- Carries a buoy's float on its steel tail, and passes the mooring's pull of up to 10 kN into four tie rods.
- Datum: the buoy's axis, with angles from +x.
- Below: a tail pipe, 273 mm outside and 257 mm inside, and four upright fins 15 mm thick, out to 216.5 mm radius at 22.5 degrees and every 90 degrees on.
- Above: a stainless steel barrel 324 mm outside. Equipment 248 mm across passes through both.
- M16 tie rods at x ±115, y ±216 mm. A 50 mm rubber spring round each presses up on the underside with 3 kN.
- The float rests on top, in a recess 590 mm across with an 18 mm corner radius. Water runs down between barrel and float, whose bore has a rounded mouth from 166 to 188 mm radius, and must drain.
- Submerged in sea water, with zinc anodes nearby. 60 a year.

Everything meets this ring on flat faces, so it is one laser-cut plate. Mild steel welds to the tail and shares its paint and anodes. The stainless barrel is welded on with 309L wire.

The outside diameter follows from the springs. The rods stand at a radius of 245 mm and a spring reaches 25 mm further, to 270; the plate ends at 275, inside the recess's corner radius. The 257 mm bore matches the pipe, so nothing catches the equipment.

For thickness, each spring presses up with 3 kN, more than a rod's 2.5 kN share of the mooring's pull, at 108 mm from the pipe's wall. Spread over a quarter of the pipe's girth, 214 mm, a 12 mm plate sees 324,000 / (214 × 12² / 6) = 63 MPa, before the fins help.

The rod holes are 17.5 mm. Four 20 mm drains at a radius of 180 mm open under the rounded mouth of the float's bore, where the water gathers.

The part in CadQuery (millimetres):

```python
"""Keel flange."""

import cadquery as cq

WELL_D, WELL_WALL = 273, 8
WELL_IN_R = WELL_D / 2 - WELL_WALL
KEEL_FLANGE_D, KEEL_FLANGE_T, KEEL_DRAIN_D, KEEL_DRAIN_R = 550, 12, 20, 180
TIE_X = 115
TIE_Y = 216
TIE_D = 16
CLEAR = {3: 3.4, 4: 4.5, 5: 5.5, 6: 6.6, 8: 9, 10: 11, 12: 13.5, 16: 17.5}


def square_of(x, y):
    return [(a, b) for a in (-x, x) for b in (-y, y)]


TIES = square_of(TIE_X, TIE_Y)


def make_keel_flange():  # the pipe and the barrel butt against its two faces
    return (
        cq.Workplane("XY")
        .circle(KEEL_FLANGE_D / 2)
        .circle(WELL_IN_R)
        .polarArray(KEEL_DRAIN_R, 0, 360, 4)
        .circle(KEEL_DRAIN_D / 2)
        .extrude(KEEL_FLANGE_T)
        .cut(
            cq.Workplane("XY")
            .pushPoints(TIES)
            .circle(CLEAR[TIE_D] / 2)
            .extrude(KEEL_FLANGE_T)
        )
    )


result = make_keel_flange()
```
